To keep a robot's tool level, a rocker at the elbow passes the pull of one rod on to another while the arm swings round it. Seen from the rocker's axis, the rear rod's eye is 100 mm back and 110 up, the front rod's 115 mm forward and 100 up, each on an M16 bolt, and the rods pull with up to an estimated 8.3 kN. The rocker is carried by a hub of 120 mm diameter with four M8 threads on a 105 mm circle, from whose face a ring of 89.92 mm stands out by 4.9 mm for centring. The rods run beside the hub, their middle 16.5 mm behind that face; any play tilts the tool, and the yearly need is 120.

Both pulls lie in one plane, 16.5 + 7.5 = 24 mm from the plate's middle, so a flat plate is enough if it also bears the bending. I laser-cut it from 15 mm S235 as a triangle of three round lobes: 66 mm radius over the hub and 28 mm at each eye.

Round an eye hole 20 mm of metal remain, so 8.3 kN gives 8,300 / (2 × 20 × 15) = 14 MPa there, and 35 MPa of pressure on the bolt. The 24 mm of offset add 8,300 × 24 / (2 × 20 × 15² / 6) = 133 MPa of bending, which makes 147 MPa against the steel's yield point of 235. Stiffness and a low pressure in the holes count for more here than strength, since wear would tilt the tool.

For the same reason the eye holes are reamed to 16.1 mm instead of an ordinary clearance. A recess of 90 mm, 5 deep, fits over the hub's ring and centres the plate; the four screws only clamp it. A window between the eyes takes out about 0.45 kg.

The part in FreeCAD (millimetres):

```python
"""Elbow plate."""

import math
import FreeCAD as App
import Part
from FreeCAD import Vector


def sin(a):
    return math.sin(math.radians(a))


def cos(a):
    return math.cos(math.radians(a))


def polar(d, angles):
    return [(d / 2 * cos(a), d / 2 * sin(a)) for a in angles]


def ring(d, count, start=0):
    return polar(d, [start + 360 * k / count for k in range(count)])


CLEAR = {3: 3.4, 4: 4.5, 5: 5.5, 6: 6.6, 8: 9, 10: 11, 12: 13.5, 16: 17.5, 20: 22}  # ISO 273
LEAD_IN = 0.8
REAR_EYE, FRONT_EYE = (100, 110), (-115, 100)  # levelling eyes, back and up from the rocker's axis
BALL_OD = 90
EYE_BORE = 16
TRIANGLE_T = 15
TRIANGLE_R, TRIANGLE_TIP = 66, 28
TRIANGLE_WINDOW = [(-62, 92, 9), (36, 96, 9), (34, 78, 9), (-52, 76, 9)]
ROCKER_SCREWS = ring(105, 4, 45)
ROCKER_PILOT = 5


def holes(points, d, depth, face=0):
    """Holes that go down from a face at a height."""
    return [Part.makeCylinder(d / 2, depth, Vector(x, y, face - depth)) for x, y in points]


def outline(*nodes):
    """A face within straight lines and arcs, anticlockwise: (x, y, r) is a lobe about that point."""
    nodes = [(Vector(x, y, 0), r) for x, y, r in nodes]
    following = nodes[1:] + nodes[:1]
    outs = []
    for (p, r), (q, s) in zip(nodes, following):
        run = q - p
        a = math.atan2(run.y, run.x) - math.acos((r - s) / run.Length)
        outs.append(Vector(math.cos(a), math.sin(a), 0))
    edges = []
    for k, ((p, r), (q, s)) in enumerate(zip(nodes, following)):
        before, after = outs[k - 1], outs[k]
        middle = before + after
        middle.normalize()
        edges.append(Part.Arc(p + before * r, p + middle * r, p + after * r).toShape())
        edges.append(Part.LineSegment(p + after * r, q + after * s).toShape())
    return Part.Face(Part.Wire(edges))


plate = outline((0, 0, TRIANGLE_R), (*REAR_EYE, TRIANGLE_TIP), (*FRONT_EYE, TRIANGLE_TIP)).extrude(Vector(0, 0, TRIANGLE_T))
window = outline(*reversed(TRIANGLE_WINDOW)).extrude(Vector(0, 0, TRIANGLE_T))
plate = plate.cut(window)

for hole in holes([REAR_EYE, FRONT_EYE], EYE_BORE + 0.1, TRIANGLE_T, TRIANGLE_T):
    plate = plate.cut(hole)
for hole in holes(ROCKER_SCREWS, CLEAR[8], TRIANGLE_T, TRIANGLE_T):
    plate = plate.cut(hole)

# the rocker's pilot in the underside, with a lead-in at its mouth
plate = plate.cut(Part.makeCylinder(BALL_OD / 2, ROCKER_PILOT))
plate = plate.cut(Part.makeCone(BALL_OD / 2 + LEAD_IN, BALL_OD / 2, LEAD_IN))

result = plate.removeSplitter()
Part.show(result)
```
